Each of two pressure hulls, 191 in bore, has a slide-out rack, and this part is its floor. One design must serve both hulls; two a year, in dry air.

Datum: x and z from the hull's axis, y along it. The top surface is at z 0.
- Front disc, face at y 162: M4 screws at x ±45, z -20.
- Rear feet, faces at y 590: M4 threads at x ±74.5, z -12 and -34.
- Battery below, 5.5 kg, 160 wide, from y 355 to 582: M4 threads at x ±72, y 378 and 559.
- Power board on M3 standoffs at x ±60, y 483 and 573.
- Boxes above, about 1.5 kg, on M3 screws at (±67, 270), (±53, 364), (±43, 384), (±47, 406), (±55, 450), (±34, 450) and (±73, 466).
- Drawn out, the rack hangs from its rear feet alone.

A flat 2 mm sheet would sag when the rack hangs by its rear end, so I bend it into a channel. The flanges are 84 out and 40 deep; their lower edges then lie at a radius of 93, inside the bore's 95.5.

Held by the feet, battery and boxes make about 10 N m. Tabs at the flanges' ends turn inward onto the feet, and their screws are 22 apart in height, so each takes 10 / 0.022 / 2 = 227 N. A lip 28 deep at the front meets the disc.

5052-H32 takes the 2 mm inner bend radius and needs no coating in dry air. The holes for both hulls' boxes are all cut, so one blank serves either side. Self-clinching nuts and standoffs go into 4.2 holes, since 2 mm of sheet is too thin for good M3 threads. Two rounded windows open the floor under the computer and the power board.

CAD program (build123d, mm):

```python
"""Rack deck."""

import functools
from build123d import *

CLEAR = {2: 2.4, 3: 3.4, 4: 4.5, 5: 5.5, 6: 6.6, 8: 9}
UP = (0, 0, 1)
DOWN = (0, 0, -1)
AFT = (0, 1, 0)
AHEAD = (0, -1, 0)
RIGHT = (1, 0, 0)
BOTH = (-1, 1)
HULL_FRONT = 120
HULL_LENGTH = 500
HULL_REAR = HULL_FRONT + HULL_LENGTH
SPIGOT_LENGTH = 22
RACK_FOOT_THICK = 8
RACK_REAR = HULL_REAR - SPIGOT_LENGTH - RACK_FOOT_THICK
RACK_FRONT, RACK_HALF, RACK_SHEET, RACK_FLANGE = 162, 80, 2, 40  # the deck is a channel; tabs at the ends of its flanges are screwed to the feet
RACK_TAB, RACK_TAB_TOP, RACK_TAB_HOLES = 17, -6, [(74.5, z) for z in (-12, -34)]
RACK_LIP_HALF, RACK_LIP, RACK_LIP_HOLES = 60, 28, [(s * 45, -20) for s in BOTH]
RACK_WINDOWS, CLINCH_D = [(270, 56, 112), (528, 90, 66)], 4.2  # y, width, length
BATTERY_YS = (355, 582)
BATTERY_FOOT = (14, 46, 9)
BATTERY_HOLES = [(sx * 72, y - sy * BATTERY_FOOT[1] / 2) for sx in BOTH for sy, y in zip(BOTH, BATTERY_YS)]
POWER_BOARD_Y = 528
POWER_BOARD_HOLES = [(sx * 60, sy * 45) for sx in BOTH for sy in BOTH]
BOXES = {"Computer": (270, 124, 136, 56), "Ethernet switch": (364, 96, 36, 28), "Fibre converter": (406, 84, 34, 22), "Acoustic electronics": (450, 100, 42, 34),
         "Fibre-optic gyro": (384, 76, 76, 70), "Attitude unit": (450, 58, 44, 22)}  # y, width, length, height
BOX_EAR = 5
COUPLER_X = 73
COUPLER_SCREW_Y = 466


def outline(points, plane=Plane.XY):
    """A sketch bounded by lines and arcs."""
    with BuildSketch(plane) as sketch:
        with BuildLine():
            for a, b in zip(points, points[1:] + points[:1]):
                if len(b) > 2:
                    RadiusArc(a[:2], b[:2], b[2])
                else:
                    Line(a[:2], b[:2])
        make_face()
    return sketch.sketch


def rod(points, d, length, way=UP, mode=Mode.ADD):
    with Locations(*[Plane(origin=p, z_dir=way) for p in points]):
        Cylinder(d / 2, length, align=(Align.CENTER, Align.CENTER, Align.MIN), mode=mode)


def drill(points, d, depth, way=DOWN):
    rod(points, d, depth, way, Mode.SUBTRACT)


def level(points, z):
    return [(p[0], p[1], z) for p in points]


def bend_section(thick, radius, leg, plane):
    """A right-angled bend and its flange: it leaves a sheet that ends at the origin, 0 to thick high, and rises to leg."""
    outer = radius + thick
    return outline([(0, 0), (outer, outer, -outer), (outer, leg), (radius, leg), (radius, outer), (0, thick, radius)], plane)


def box_holes(name):
    y, width = BOXES[name][:2]
    return [(s * (width / 2 + BOX_EAR), y) for s in BOTH]


COUPLER_HOLES = [(s * COUPLER_X, COUPLER_SCREW_Y) for s in BOTH]
RACK_NUT_HOLES = [p for name in BOXES for p in box_holes(name)] + COUPLER_HOLES
RACK_STANDOFFS = [(x, y + POWER_BOARD_Y) for x, y in POWER_BOARD_HOLES]
RACK_BENDS = (RACK_FRONT + 2 * RACK_SHEET, RACK_REAR - 2 * RACK_SHEET)


@functools.cache
def rack_deck_plan():
    with BuildSketch() as plan:
        with Locations((0, sum(RACK_BENDS) / 2)):
            Rectangle(2 * RACK_HALF, RACK_BENDS[1] - RACK_BENDS[0])
        for y, wide, long in RACK_WINDOWS:
            with Locations((0, y)):
                RectangleRounded(wide, long, 10, mode=Mode.SUBTRACT)
        with Locations(*BATTERY_HOLES):
            Circle(CLEAR[4] / 2, mode=Mode.SUBTRACT)
    return plan.sketch


(front, rear), bend = RACK_BENDS, functools.partial(bend_section, RACK_SHEET, RACK_SHEET)
with BuildPart() as part:
    extrude(rack_deck_plan(), RACK_SHEET, dir=DOWN)
    extrude(bend(RACK_LIP, Plane((0, front, 0), AHEAD, RIGHT)), RACK_LIP_HALF, both=True)
    for s in BOTH:
        extrude(bend(RACK_FLANGE, Plane((s * RACK_HALF, front, 0), (s, 0, 0), (0, s, 0))), rear - front, dir=AFT)
        extrude(bend(RACK_TAB, Plane((s * (RACK_HALF + 2 * RACK_SHEET), rear, RACK_TAB_TOP), AFT, (0, 0, s))), RACK_FLANGE + RACK_TAB_TOP, dir=DOWN)
        drill([(s * x, RACK_REAR, z) for x, z in RACK_TAB_HOLES], CLEAR[4], RACK_SHEET, AHEAD)
    drill([(x, RACK_FRONT, z) for x, z in RACK_LIP_HOLES], CLEAR[4], RACK_SHEET, AFT)
    drill(level(RACK_NUT_HOLES + RACK_STANDOFFS, 0), CLINCH_D, RACK_SHEET)

result = part.part
```
